A turret punch press has two turrets, each turning on a fixed shaft that stands out from a frame plate. Heights run from the disc face at the root of the turret's hub toward that plate.

- Frame plate: face at 235 mm, 50 mm thick, pilot bore 100 H7, four clearance holes for M16 on a 200 mm circle, reached from behind.
- Two taper roller bearings 32020 (bore 100, 32 wide) at −60 to −28 and 98 to 130 mm, adjusted by a locknut M100 x 2, 20 mm wide.
- Shaft seal, bore 115 mm, at 131 to 143 mm.
- A toothed belt passes the shaft on both sides at 167.5 to 197.5 mm. Its strands are 131 mm apart, less their teeth.
- A cap closes the hub at −87 mm.
- The turret with its tools weighs an estimated 750 kg. Its chain pulls sideways at 135 mm with up to 8.7 kN.
- Grease must reach the space between the bearings from an M10 nipple in the pilot bore.
- 120 a year.

The shaft must hold two bearings in line and square to the frame plate. It is turned from 42CrMo4 in one piece with its flange, so no joint lies between flange and bearings, and its bearing seats are ground.

The flange is 240 mm across and 25 mm thick. A 5 mm pilot centres it, and four M16 threads go right through it, so the screws engage over 20 mm. Below it the shaft is 115 mm thick, which gives the seal its running surface and the upper bearing a shoulder at 130 mm. The locknut draws the lower bearing toward that shoulder. An undercut at the end of its thread lets it press on the bearing ring.

The seal has to pass over the shoulder's outer edge at 130 mm, and a sharp edge would cut its lip. So that edge has a smooth chamfer, 1.5 mm deep and 3 mm long, which ends at 133 mm, short of where the lip runs. It leaves the bearing a shoulder 112 mm across.

The chain's 8.7 kN acts 75 mm from the flange. That is 0.65 kN·m, or 4 N/mm² in the 115 mm section, so the bores of bearings and seal set the diameters, not the chain.

A 7 mm hole leads grease down the axis, and a 5.5 mm cross hole lets it out at 70 mm.

CAD program (OpenSCAD, mm):

```openscad
// Stub shaft.

$fn = 96;
eps = 0.01;

WORK_Z = 950;  // top of the dies
CROWN_Z = [1305, 1355];
UPPER_DISC_Z = [30, 120];
HUB_HEIGHT = 130;
PLATE_FACE = CROWN_Z[0] - WORK_Z - UPPER_DISC_Z[1];
PLATE_BACK = CROWN_Z[1] - WORK_Z - UPPER_DISC_Z[1];
TAPER_BEARING = [100, 150, 32];  // 32020
TAPER_BEARING_Z = [98, -60];
TURRET_SEAL = [115, 150, 12];
GREASE_WAY = 7;
GREASE_WAY_Z = 70;  // the grease way opens between the two bearings
STUB_PILOT = 5;
STUB_SCREW = [16, 70];  // M16: diameter, length
STUB_SCREW_PITCH = 2;
STUB_SCREW_RING = 200;
SEAT_PRESS = 0.016;

FLANGE = 240;
FLANGE_THICKNESS = 25;
PILOT = 99.98;
LEAD = 1.5;
SEAL_LEAD = [1.5, 3];  // depth and length of the smooth chamfer that the seal passes over
START = TAPER_BEARING_Z[1] - 20;
END = PLATE_FACE + STUB_PILOT;

// A profile of [diameter, z] revolved about z.
module turned(points) {
    rotate_extrude($fn = 360)
        polygon([for (p = points) [p[0] / 2, p[1]]]);
}

// The stepped shaft, with a lead-in at both ends.
module shaft() {
    thread = TAPER_BEARING[0];  // M100 x 2 at its end
    seat = thread + SEAT_PRESS;
    turned([
        [0, START],
        [thread - 2 * LEAD, START],
        [thread, START + LEAD],
        [thread, TAPER_BEARING_Z[1] + 2],
        [seat, TAPER_BEARING_Z[1] + 2],
        [seat, HUB_HEIGHT],
        [TURRET_SEAL[0] - 2 * SEAL_LEAD[0], HUB_HEIGHT],
        [TURRET_SEAL[0], HUB_HEIGHT + SEAL_LEAD[1]],
        [TURRET_SEAL[0], PLATE_FACE - FLANGE_THICKNESS],
        [FLANGE, PLATE_FACE - FLANGE_THICKNESS],
        [FLANGE, PLATE_FACE],
        [PILOT, PLATE_FACE],
        [PILOT, END - LEAD],
        [PILOT - 2 * LEAD, END],
        [0, END]
    ]);
}

// The undercut between a shoulder and the outside thread below it.
module relief(d, pitch, shoulder) {
    inner = d - 1.6 * pitch;
    outer = d + 0.2;
    low = shoulder - 2 * pitch;
    turned([[inner, low], [outer, low], [outer, shoulder], [inner, shoulder]]);
}

// Threaded holes that run some pitches past the screws' tips.
module tap(spare = 3) {
    depth = STUB_SCREW[1] + spare * STUB_SCREW_PITCH;
    for (k = [0 : 3])
        rotate([0, 0, 45 + 90 * k])
            translate([STUB_SCREW_RING / 2, 0, PLATE_BACK - depth])
                cylinder(d = STUB_SCREW[0], h = depth);
}

// A hole down from its mouth that ends in the drill's point.
module passage(d, depth, point = 118) {
    rotate_extrude()
        polygon([
            [0, -depth - d / 2 / tan(point / 2)],
            [d / 2, -depth],
            [d / 2, eps],
            [0, eps]
        ]);
}

// The grease nipple's thread, M10, and the way from it.
module stub_passages() {
    translate([0, 0, END]) {
        passage(10, 12);
        passage(GREASE_WAY, END - GREASE_WAY_Z + GREASE_WAY);
    }
    translate([(TAPER_BEARING[0] + SEAT_PRESS) / 2, 0, GREASE_WAY_Z])
        rotate([0, 90, 0])
            passage(5.5, TAPER_BEARING[0] / 2);
}

difference() {
    shaft();
    relief(TAPER_BEARING[0], 2, TAPER_BEARING_Z[1] + 3);
    tap();
    stub_passages();
}
```
